Behind the palm of a robotic hand lie two moving rockers, push rods and thin sensor leads. They need a cover that comes off whenever a finger is changed.

- The palm's back is flat and 84.6 mm wide. Measured from the underside of the deck, its sides rise straight to 66.5 mm and its top arches to 71.5 mm in the middle.
- The lowest 4 mm is the edge of the deck, with four lead slots, 3.2 mm wide, that open to the back and must be closed.
- Five M2 threads, 5.5 mm deep, are at x = ±37.5 mm at heights 16 and 44 mm, and at x = 0 at height 30 mm.
- Nothing may stand out that could catch a cable.
- It carries only handling loads. Five are needed a year, indoors.

With no load to carry, a flat sheet is enough. At five a year it is laser-cut from 5052-H32, which needs no tool and follows the arched top at no extra cost.

The outline matches the palm's back: 84.6 mm wide, straight to 66.5 mm, then an arch to 71.3 mm, which stays 0.2 mm below the frame's crown. The lower edge runs down to the underside of the deck and so closes the four lead slots.

The screws must not catch cables, so the five holes are countersunk to 4.4 mm, which sets the M2 heads flush. A standard M2 countersunk head is 3.8 mm wide and up to 1.2 mm high, and has a short straight rim above its cone: in a countersink of only 3.8 mm it would stand out by up to 0.3 mm. The countersink goes 1.0 mm deep. A sheet of 1.2 mm leaves 0.2 mm of straight hole under it; in a 1.0 mm sheet the head would sit on a knife edge.

CAD program (CadQuery, mm):

```python
"""Back cover, lying on its inner face: y is the height above the deck's underside, and z points out of the palm's back."""

import cadquery as cq

BACK_X = 42.3
SIDE_TOP = 66.5
CROWN_TOP = 71.5
BACK_COVER_T, COVER_SUNK, COVER_SCREWS = 1.2, 4.4, [(x, z) for x in (-37.5, 37.5) for z in (16, 44)] + [(0, 30)]  # sunk wide enough to take the head's rim too
CLEAR = {1.6: 1.8, 2: 2.4, 2.5: 2.9, 3: 3.4, 4: 4.5}


def arch(half, foot, shoulder, crown):
    return (
        cq.Workplane("XY")
        .moveTo(-half, shoulder)
        .lineTo(-half, foot)
        .lineTo(half, foot)
        .lineTo(half, shoulder)
        .threePointArc((0, crown), (-half, shoulder))
        .close()
    )


cover = (
    arch(BACK_X, 0, SIDE_TOP, CROWN_TOP - 0.2)
    .extrude(BACK_COVER_T)
    .faces(">Z")
    .workplane(origin=(0, 0, 0))
    .pushPoints(COVER_SCREWS)
    .cskHole(CLEAR[2], COVER_SUNK, 90)
)

result = cover
```
